Grippers bolt to this part, the last piece of a 12 kg robot arm. It also closes the hollow end body behind it. Heights count back from the tool face.

- Tool side to ISO 9409-1-50-4-M6: Ø63 pilot, Ø31.5 recess, four M6 on Ø50, Ø6 dowel hole on the same circle.
- End body: face at 14.15, bore Ø66, eight M3 threads on Ø73, Ø3.1 hole, 5 mm deep, for a Ø3 dowel at radius 36.5, opposite the tool's dowel. The arm's outside is Ø85.
- Inside, it carries a Ø62 circuit board on three M3 screws at radius 25 (20°, 160° and 250° from the tool's dowel, anticlockwise as seen from the arm) and an M3 post for tying wires, 21 mm from the axis on the side away from the tool's dowel, and 6 mm across toward the 250° screw.
- Tilting load up to 75 N m, when a wrist brake slips in a stop.
- Comes off for service with the board on it.
- A camera hangs from the end body on the side of the tool's dowel. Its back is 47 mm from the axis, and it reaches 46 mm past the tool face.
- The arm is to IP 54: dust and splashes must do it no harm.
- 1,000 a year.

Nearly every surface is round and the tool pilot needs a close fit, so I turn it from 6061-T6 bar, drill it and anodise it. Steel would add weight at the worst end of the arm.

The tool boss is Ø63 and stands 8.15 mm proud of a disc Ø85 x 6 mm. That puts the eight M3 screws outside the tool's footprint. Their Ø6 counterbores, 3.2 mm deep, lie 2 mm clear of the boss, so the board comes out without touching the camera or joints. At 75 N m the most loaded screw sees 2 x 75 / (8 x 0.0365), about 510 N.

A pilot 1.5 mm high centres the part in the body's bore, and a pressed dowel fixes its angle. The M6 threads are 9 mm deep, one and a half diameters, because aluminium threads need the length when tools are changed often. They are blind, like the board's M3 threads from the other side, so no mist passes through them. The face against the body has no seal groove, so that joint must be tested. The recess is 6 mm deep and leaves 9.65 mm of floor.

CAD program (build123d, mm):

```python
"""Tool flange. z points into the arm, and the tool face lies at z = -113.15. The tool's dowel is on +x, and angles run from there toward +y."""

import math
from build123d import *

class Sizes:
    """A set of named sizes."""

    def __init__(self, **sizes):
        vars(self).update(sizes)


TOOL_FACE = 113.15
PLAY = 0.02
LEAD_IN = 0.5
PITCH = {2: 0.4, 3: 0.5, 4: 0.7, 5: 0.8, 6: 1}
CLEAR = {3: 3.4, 4: 4.5, 5: 5.5}
DRAW = 0.1
SHOULDER_SEAM = Sizes(name="Shoulder", band_name="Shoulder band", r=74.5, ring=9.4, band=10, rubber=0.9, grip=0.7, spigot=67.5, bore=61, screw=(4, 12), screws=32, dowel=(3, 12))
ELBOW_SEAM = Sizes(name="Elbow", band_name="Elbow band", r=59, ring=3.4, band=10, rubber=0.8, grip=0.45, spigot=52, bore=46, screw=(4, 12), screws=12, dowel=(3, 8))
ARM_SEAM = Sizes(name="Arm", band_name="Elbow band", r=59, ring=3.4, band=10, rubber=0.8, grip=0.45, spigot=54.5, bore=48, screw=(4, 10), screws=20, dowel=None)
ROOT_SEAM = Sizes(**vars(ARM_SEAM) | {"screws": 32})
FORE_SEAM = Sizes(name="Wrist", band_name="Forearm band", r=42.5, ring=3.4, band=10, rubber=0.8, grip=0.45, spigot=38, bore=31.5, screw=(4, 10), screws=20, dowel=None, depth=22)
WRIST_SEAM = Sizes(name="Wrist", band_name="Wrist band", r=42.5, ring=2.3, band=7.8, rubber=0.8, grip=0.45, spigot=38, bore=33, screw=(3, 8), screws=8, dowel=(2.5, 6))
SPIGOT_GAP = 0.2
BAND_LIP = 0.6
DOWEL_PRESS = 0.02
for s in (SHOULDER_SEAM, ELBOW_SEAM, ROOT_SEAM, ARM_SEAM, FORE_SEAM, WRIST_SEAM):
    s.band_top = s.ring + s.band
    s.skirt = s.band_top + BAND_LIP
    s.depth = getattr(s, "depth", s.skirt - 0.5)
    s.length = s.depth - SPIGOT_GAP
    s.row = s.ring + s.band / 2 - DRAW
    s.dowel_at = (s.spigot + s.bore) / 2
END = Sizes(ring_at=-94, bottom=-99, ring=40.5, disc=6, bolts=36.5, screws=8, port_at=-75, port_face=39, port_seat=14, port=8, flat=41,
            sockets=(60, -60), buttons=(-115, -160), board=31, board_posts=(20, 160, 250), board_bolts=25, pilot=1.5, spacer=3, tie_post=(-21, -6), pipe=(3, 9))
ISO_9409 = Sizes(r=31.5, bolts=25, recess=15.75, depth=6, dowel=6)  # ISO 9409-1-50-4-M6
UP, DOWN = (Align.CENTER, Align.CENTER, Align.MIN), (Align.CENTER, Align.CENTER, Align.MAX)


def polar(r, angle):
    return r * math.cos(math.radians(angle)), r * math.sin(math.radians(angle))


def spaced(count):
    """Even angles that straddle zero."""
    return [(k + 0.5) * 360 / count for k in range(count)]


def circle_of(r, angles, z=0):
    return [Pos(*polar(r, a), z) for a in angles]


def chamfered(points):
    """A line of points; a third number breaks that corner by so much."""
    out = []
    for k, (x, y, *size) in enumerate(points):
        for other in (points[k - 1], points[(k + 1) % len(points)]) if size else ():
            share = size[0] / math.dist((x, y), other[:2])
            out.append((x + (other[0] - x) * share, y + (other[1] - y) * share))
        if not size:
            out.append((x, y))
    return out


def half_section(points):
    """A face to revolve about z, from (radius, height) points."""
    return Face(Wire.make_polygon([(r, 0, z) for r, z in chamfered(points)]))


def core_depth(d, depth):
    return depth + 2 * PITCH[d]


def tapped_hole(d, depth):
    """Blind thread with its deeper core hole, down from the current locations."""
    Cylinder(d / 2, depth, align=DOWN, mode=Mode.SUBTRACT)
    Cylinder((d - PITCH[d]) / 2, core_depth(d, depth), align=DOWN, mode=Mode.SUBTRACT)


def tool_flange_profile():
    face, shoulder, pilot = -TOOL_FACE, END.bottom - END.disc, WRIST_SEAM.bore - PLAY
    return [(0, face + ISO_9409.depth), (ISO_9409.recess, face + ISO_9409.depth), (ISO_9409.recess, face, LEAD_IN), (ISO_9409.r - 0.01, face, LEAD_IN), (ISO_9409.r - 0.01, shoulder),
            (WRIST_SEAM.r, shoulder, 1.5), (WRIST_SEAM.r, END.bottom, 0.3), (pilot, END.bottom), (pilot, END.bottom + END.pilot, LEAD_IN), (0, END.bottom + END.pilot)]


FLANGE_COUNTERBORE = (6, 3.2)

with BuildPart() as flange:
    revolve(half_section(tool_flange_profile()), Axis.Z)
    with Locations([p * Rot(180, 0, 0) for p in circle_of(ISO_9409.bolts, spaced(4), -TOOL_FACE)]):
        tapped_hole(6, 9)
    with Locations((ISO_9409.bolts, 0, -TOOL_FACE)):
        Cylinder(ISO_9409.dowel / 2, ISO_9409.depth + 1, align=UP, mode=Mode.SUBTRACT)
    with Locations([p * Rot(180, 0, 0) for p in circle_of(END.bolts, spaced(END.screws), END.bottom - END.disc)]):
        CounterBoreHole(CLEAR[3] / 2, FLANGE_COUNTERBORE[0] / 2, FLANGE_COUNTERBORE[1])
    with Locations((-END.bolts, 0, END.bottom)):
        Hole((3 - DOWEL_PRESS) / 2)
    with Locations(circle_of(END.board_bolts, END.board_posts, END.bottom + END.pilot) + [Pos(*END.tie_post, END.bottom + END.pilot)]):
        tapped_hole(3, 6.5)

result = flange.part
```
